Between a vacuum pump's inlet port and the roof of its oil case there must be a seal against oil mist.
- The port's flange is 78 mm across. Below it a 51.9 mm spigot passes through a 53.5 mm hole in the case.
- Four M5 screws on a 65 mm circle thread into the case.
- The port takes its position from a bore deeper in the pump. It can therefore sit up to 0.5 mm off centre from the screws, and the seal must allow that.
- The port also forms a valve seat further down, so its height must not change as the joint ages. A joint 0.8 mm thick is allowed for.
- Inside: air and oil mist, up to 0.5 bar. Temperature up to 100 °C.
- 600 a year.

Height matters more here than softness. Rubber would let the port sink as the screws settle, so I use hard vulcanised fibre, 0.8 mm thick, which keeps its thickness under load and stands oil. It is too hard to fill the tool marks in the flange and the case by itself, so both its faces get a thin film of oil-proof flange sealant at assembly.

The holes have to let the port wander. With 5.5 mm screw holes the gasket can shift 0.25 mm on the screws. With a 52.5 mm bore the spigot can shift another 0.3 mm inside it. Together that is 0.55 mm, enough for the 0.5 mm asked.

The outside is 78 mm, like the flange. Between the screw holes and the edges 3.5 mm remains inside and 3.75 mm outside, wide enough to cut cleanly on a steel-rule die.

CAD program (OpenSCAD, mm):

```openscad
// Inlet gasket.

$fn = 96;

CLEAR_5 = 5.5;
GASKET_T = 0.8;  // hard, oil-proof fibre, which keeps its thickness under the screws
INLET_D = 78;
INLET_PCD = 65;
INLET_GASKET_D = 52.5;
eps = 0.01;

module circle_of(pcd, count, start) {
    for (k = [0 : count - 1])
        rotate([0, 0, start + 360 * k / count])
            translate([pcd / 2, 0, 0])
                children();
}

module tube(outer, inner, length) {
    difference() {
        cylinder(d = outer, h = length);
        translate([0, 0, -eps])
            cylinder(d = inner, h = length + 2 * eps);
    }
}

difference() {
    tube(INLET_D, INLET_GASKET_D, GASKET_T);
    circle_of(INLET_PCD, 4, 45)
        translate([0, 0, -eps])
            cylinder(d = CLEAR_5, h = GASKET_T + 2 * eps);
}
```
